- Job: backs up the wall of a floor rail where two lifting arms pivot, and guides the arms sideways. One sits on each inner wall of the rail.
- Datum: floor level, midway between the two pivots.
- Rail: channel, 63.34 mm between inner walls, walls 3.42 mm thick. The flat of the wall runs from 30.5 to 63 mm above the floor.
- Pivot pins: 10 mm, at 20 mm either side of the datum and 51 mm up. They pass through the rail walls too.
- Arms: 49.84 mm wide over their bush flanges, turning between the two cheeks from 6 to 81 degrees above level. On the side toward the seat each has two rivet heads, 8.75 mm across, 28 and 43 mm from its pivot, which stand 2 mm proud of the bush flange and must swing clear of the cheek.
- Load: with the seat at the floor, the arms push the two pins towards each other, 1.8 kN on each pin at this side.
- Wet bathroom floors.
- 80 a year.

The gap between arm and rail wall is (63.34 − 49.84) / 2 = 6.75 mm. Stock 6.35 mm plate fills it and leaves 0.4 mm of play a side, so no spacers are needed. Mild steel S235 is enough: with the rail wall, each pin bears on 9.77 mm of steel, and 1,800 / (10 × 9.77) = 18 MPa. The two pushes meet in the plate between the holes.

The blank is laser-cut, 92 mm long over its rounded lower corners and shorter at the top. The arms' rivet heads reach 2 − 0.4 = 1.6 mm past its inner face, and the sloping ends let them swing by with 1.9 mm to spare. Its lower edge, at 34 mm, stays above the rail's bend. Its upper edge, at 70 mm, stands 7 mm above the rail, which gives a fillet weld a corner to run in. Both pivot holes are laser-cut at 9 mm, then drilled to 9.8 mm and reamed to 10 mm through cheeks and rail together after welding, so that welding cannot put them out of line. The program shows them finished. The cheek is painted with the base.

The part in FreeCAD (millimetres):

```python
"""Foot cheek, drawn lying flat: x runs along the rail, y is the height above the floor, and z runs from the arms' side to the rail wall."""

import FreeCAD as App
import Part
from FreeCAD import Vector

ENDS = (1, -1)
PLATE = 6.35  # stock plate
FOOT_Z = 51  # foot pivots, low inside the rail
PIVOT_Y = 20  # half the distance between the two pivots
PIN_D = 10
CHEEK_FOOT, CHEEK_TOP, CHEEK_LOW, CHEEK_HIGH = 96, 64, 34, 70
FOOT_PINS = [(end * PIVOT_Y, FOOT_Z) for end in ENDS]


def cheek_blank():
    corners = [
        Vector(-CHEEK_FOOT / 2, CHEEK_LOW, 0),
        Vector(CHEEK_FOOT / 2, CHEEK_LOW, 0),
        Vector(CHEEK_TOP / 2, CHEEK_HIGH, 0),
        Vector(-CHEEK_TOP / 2, CHEEK_HIGH, 0),
    ]
    outline = Part.Face(Part.makePolygon(corners + corners[:1]))
    blank = outline.extrude(Vector(0, 0, PLATE))
    upright = [e for e in blank.Edges if abs(e.CenterOfMass.z - PLATE / 2) < 0.01]
    return blank.makeFillet(4, upright)


cheek = cheek_blank()
for x, y in FOOT_PINS:
    cheek = cheek.cut(Part.makeCylinder(PIN_D / 2, PLATE + 2, Vector(x, y, -1)))

result = cheek
Part.show(result)
```
